On a CNC rotary table this spindle carries the work, turns endlessly at 20 rpm with 36 N m, and takes 230 N m from a disc clamp and 8.8 kN of thrust on its 105 mm face; 1,200 a year. Back from that face it meets two 90 mm lip seals (16 to 30 mm), a crossed roller bearing 80×120×16 (at 31), a worm wheel of 61 mm bore (47 to 84; six M5 screws and two 5 mm spring pins on 70), a ball bearing 60×78×10 (at 101), a 60 mm seal (at 114.5), the clamp's discs (on a 1.2 mm shim at 121.9; eight M5 screws and two 5 mm spring pins on 46) and a 35 mm seal (154.5 to 161.5). Fixtures need a 60 H7 recess, four M8 threads on 75 mm and a 10 H7 pin hole 41 mm out, midway between two; a pointer reads its angle, and 25 mm bar and coolant pass through without wetting the clamp.

Everything behind the face slides on from the back, so the outside steps down: 90 mm for the front seals, 80, 61.02, 60.01 and last 35 mm. The wheel's seat is 0.02 mm over its bore, which centres the wheel without play. The 80 mm seat stops 0.5 mm short of the wheel, so the wheel's screws clamp the bearing's inner ring and not the spindle. Circlip grooves 57 mm across hold the ball bearing on both sides.

The 30 mm bore leaves 2.5 mm round the bar. The neck, with a 2.5 mm wall, runs in one piece through the clamp to the last seal, so coolant in the bore has no joint to leak from.

The rim has a tick every 2 degrees and a longer one every 10.

31CrMoV9 is turned, drilled and nitrided, which gives hard tracks for the seal lips with little distortion. Grinding the seats in one holding keeps them coaxial.

The model, in FreeCAD:

```python
"""Spindle."""

import FreeCAD as App
import Part
from FreeCAD import Vector
import math

Z = Vector(0, 0, 1)
PITCH = {3: 0.5, 4: 0.7, 5: 0.8, 6: 1, 8: 1.25}
K5 = 0.01
NIP = 0.5  # gap behind a piece that clamps a bearing, so that its screws bear on the bearing alone
POINT = 0.3  # height of a drill's point, in diameters


class Holes:
    """Like holes: their mouths, the way in, diameter and depth; pitch if tapped."""

    def __init__(self, at, way, d, depth, pitch=0):
        self.at = at
        self.way = way
        self.d = d
        self.depth = depth
        self.pitch = pitch


def tapped(at, way, m, depth):
    return Holes(at, way, m, depth, PITCH[m])


def circle(d, angles, z=0):
    return [Vector(d / 2 * math.cos(math.radians(a)), d / 2 * math.sin(math.radians(a)), z) for a in angles]


def spaced(n, first=0):
    return [first + 360 * k / n for k in range(n)]


WORM_Y = 75
FACE_D, NOSE_END, RECESS_D, RECESS_END, BORE_D = 105, 15, 60, 28, 30  # recess 60 H7
TICK_STEP, TICK_D, TICK_DEEP, TICK_LONG, TICK_SHORT = 2, 1.5, 0.15, 8.5, 6  # round ticks, 2 degrees apart
FRONT_SEAL = (90, 110, 7)
MAIN_BEARING = (80, 120, 16)
MAIN_Y = 31
REAR_BEARING, REAR_Y, CIRCLIP = (60, 78, 10), 101, (57, 2)  # circlip's groove and thickness
TAIL_SEAL = (35, 52, 7)
SPINDLE_END = 161.5
MAIN_END, TAIL_D, NECK_D = MAIN_Y + MAIN_BEARING[2], REAR_BEARING[0], TAIL_SEAL[0]
CIRCLIP_YS = (REAR_Y - CIRCLIP[1], REAR_Y + REAR_BEARING[2])
BRAKE_Y = 123
DISC_T = 0.4
SPACER_T = 0.6
HUB_CIRCLE = 46
SPOKES = 8
SHIM_T = 1.2  # the shim is ground to suit, so that the brake discs stand midway between the fixed ones
DISC_GAP = (SPACER_T - DISC_T) / 2
SHIM_Y = BRAKE_Y + DISC_GAP - SHIM_T
WHEEL_W = 18
WHEEL_CIRCLE = 70
WHEEL_BORE, WHEEL_GRIP = 61, 0.02  # the wheel is shrunk on, so that it runs true
WHEEL_END = WORM_Y + WHEEL_W / 2
FIXTURE_TAPS = tapped(circle(75, spaced(4, 45)), Z, 8, 14)
PIN_HOLE = Holes(circle(82, [0]), Z, 10, 11)  # 10 H7
WHEEL_TAPS = tapped(circle(WHEEL_CIRCLE, spaced(6), MAIN_END), -Z, 5, 10)
DOWEL_HOLES = Holes(circle(WHEEL_CIRCLE, spaced(2, 90), MAIN_END), -Z, 5, 12)  # for spring pins
HUB_TAPS = tapped(circle(HUB_CIRCLE, spaced(SPOKES), SHIM_Y), -Z, 5, 11)
TAIL_DOWEL_HOLES = Holes(circle(HUB_CIRCLE, spaced(2, 180 / SPOKES), SHIM_Y), -Z, 5, 12)  # for spring pins
SPINDLE = ([(FACE_D, 0, 1), (FACE_D, NOSE_END, 0.5), (FRONT_SEAL[0], NOSE_END), (FRONT_SEAL[0], MAIN_Y, 1.5), (MAIN_BEARING[0], MAIN_Y),
            (MAIN_BEARING[0], MAIN_END - NIP, 0.5), (WHEEL_BORE + WHEEL_GRIP, MAIN_END - NIP), (WHEEL_BORE + WHEEL_GRIP, WHEEL_END - 3),
            (TAIL_D + K5, WHEEL_END - 1), (TAIL_D + K5, SHIM_Y, 1.5), (NECK_D, SHIM_Y), (NECK_D, SPINDLE_END, 1)],
           [(RECESS_D, 0, 1.2), (RECESS_D, RECESS_END), (54, RECESS_END, 0.5), (54, 36), (48, 36, 0.5), (48, 44), (BORE_D, 44, 1), (BORE_D, SPINDLE_END, 0.5)])


class Groove:
    """A ring groove: its floor's diameter, where it starts, its width, and the diameter that it is cut into."""

    def __init__(self, floor, z, w, mouth):
        self.floor = floor
        self.z = z
        self.w = w
        self.mouth = mouth


CIRCLIP_GROOVES = [Groove(CIRCLIP[0], z, CIRCLIP[1] + 0.15, TAIL_D + K5) for z in (CIRCLIP_YS[0] - 0.15, CIRCLIP_YS[1])]


def chamfered(line, outside=True):
    """The points of a turned outline with its chamfers worked in."""
    way = -1 if outside else 1
    ends = [(line[0][0] + 10 * way, line[0][1]), *line, (line[-1][0] + 10 * way, line[-1][1])]
    points = []
    for before, (d, z, *c), after in zip(ends, line, ends[2:]):
        for to_d, to_z, *_ in (before, after) if c else ():
            share = c[0] / math.dist((d / 2, z), (to_d / 2, to_z))
            points.append((d + (to_d - d) * share, z + (to_z - z) * share))
        if not c:
            points.append((d, z))
    return points


def turned(outside, bore=(), grooves=()):
    inside = chamfered(bore, False) if bore else [(0, outside[0][1]), (0, outside[-1][1])]
    points = [Vector(d / 2, 0, z) for d, z in inside[::-1] + chamfered(outside)]
    profile = Part.Face(Part.makePolygon(points + points[:1]))
    piece = profile.revolve(Vector(0, 0, 0), Z, 360)
    for groove in grooves:
        start = Vector(0, 0, groove.z)
        ring = Part.makeCylinder(groove.mouth / 2 + 1, groove.w, start)
        piece = piece.cut(ring.cut(Part.makeCylinder(groove.floor / 2, groove.w, start)))
    return piece


def drilled(holes):
    """Diameter and depth of the drill; under a thread it leaves two pitches for the tap's lead."""
    return round((holes.d - holes.pitch) * 20) / 20, holes.depth + 2 * holes.pitch


def drill(piece, *groups):
    """Cuts holes in the piece."""
    tools = []
    for holes in groups:
        d, depth = drilled(holes)
        line = [(holes.d, 0), (holes.d, holes.depth)]
        if holes.pitch:
            line += [(d, holes.depth), (d, depth)]
        tool = turned(line + [(0.02, depth + POINT * d)])
        for p in holes.at:
            place = App.Placement(p, App.Rotation(Z, holes.way))
            tools.append(tool.transformed(place.toMatrix()))
    return piece.cut(tools)


spindle = turned(*SPINDLE, CIRCLIP_GROOVES)
spindle = drill(spindle, FIXTURE_TAPS, PIN_HOLE, WHEEL_TAPS, DOWEL_HOLES, HUB_TAPS, TAIL_DOWEL_HOLES)
ticks = []
for angle in range(0, 360, TICK_STEP):
    length = TICK_SHORT if angle % 10 else TICK_LONG
    tick = Part.makeCylinder(TICK_D / 2, length, Vector((FACE_D + TICK_D) / 2 - TICK_DEEP, 0, 0))
    ticks.append(tick.rotated(Vector(0, 0, 0), Z, angle))
spindle = spindle.cut(ticks)

result = spindle
Part.show(result)
```
